Students plug a robot's battery into an XT60 panel socket before each lesson and pull it out afterwards, with perhaps 50 N, and this piece holds the socket upright at the edge of a 6 mm deck. The socket's body is 15.7 mm wide, 8.2 mm high and 16 mm long including its front flange of 34 x 16 x 3 mm, which has two screw holes 25 mm apart, level with the socket's axis; its wires are soldered on behind. The deck has two holes, also 25 mm apart and in line with those of the flange, for 2.9 x 13 mm tapping screws from below, and 50 holders are needed a year.

A pull of 50 N on the plug tries to tip the holder, so it is a solid-looking block, 36 mm wide, 11 mm deep and 22 mm high. The socket's axis is 14 mm up. The tipping moment is 50 x 14 = 700 N mm, and even the whole of it would bend the block's section of 36 x 11 mm with only 700 / 726 mm³ = 1 MPa. The block just stands on the deck, so the two deck screws must hold it down, 5.5 mm from the edge over which it tips: 700 / 5.5 = 127 N, or 64 N each. Of the 13 - 6 = 7 mm that each screw reaches into the block, some 4.5 mm is full thread, which loads π x 2.9 x 4.5 = 41 mm² of plastic in shear with 1.6 MPa. Printed PLA bears over ten times that.

The 14 mm also keeps the screws apart. The deck's screws enter 8.5 mm pilot holes from below, and the flange's pilot holes cross above them with 4.3 mm of plastic between. All four pilots are 2.3 mm.

The window has 0.3 mm of play a side and a chamfered mouth. With the block 11 mm deep, the socket's rear end stands 2 mm out at the back for soldering.

PLA, printed on its back, puts the layers upright from the deck and round the window, so the bending runs along them.

CAD program (CadQuery, mm):

```python
"""Socket holder. Stands on the deck at z = 0; the flange of the XT60 socket is screwed to its face at +y."""

import cadquery as cq

PILOT = 2.3
PILOT_DEPTH = 8.5
FIT = 0.3  # a side, round a bought part in a printed opening
LEAD_IN = 0.5
XT60 = (16, 15.7, 8.2)
XT60_SCREWS = 25
XT60_Z = 14
HOLDER = (36, 11, 22)


def lead_in(place, length, width):
    """The 45 degree mouth of an oblong opening that runs up the z of place."""
    return (
        cq.Workplane(place)
        .rect(length + 2 * LEAD_IN, width + 2 * LEAD_IN)
        .extrude(LEAD_IN + 0.1, taper=45)
    )


holder = (
    cq.Workplane("XY")
    .box(*HOLDER, centered=(True, True, False))
    .edges("|Y and >Z")
    .chamfer(2 * LEAD_IN)
)
openings = (
    cq.Workplane("XZ", origin=(0, 0, XT60_Z))
    .rect(XT60[1] + 2 * FIT, XT60[2] + 2 * FIT)
    .rarray(XT60_SCREWS, 1, 2, 1)
    .circle(PILOT / 2)
    .extrude(HOLDER[1], both=True)
)
mouth = lead_in(
    cq.Plane(origin=(0, HOLDER[1] / 2, XT60_Z), xDir=(1, 0, 0), normal=(0, -1, 0)),
    XT60[1] + 2 * FIT,
    XT60[2] + 2 * FIT,
)
pilots = (
    cq.Workplane("XY")
    .rarray(XT60_SCREWS, 1, 2, 1)
    .circle(PILOT / 2)
    .extrude(PILOT_DEPTH)
)

result = holder.cut(openings).cut(mouth).cut(pilots)
```
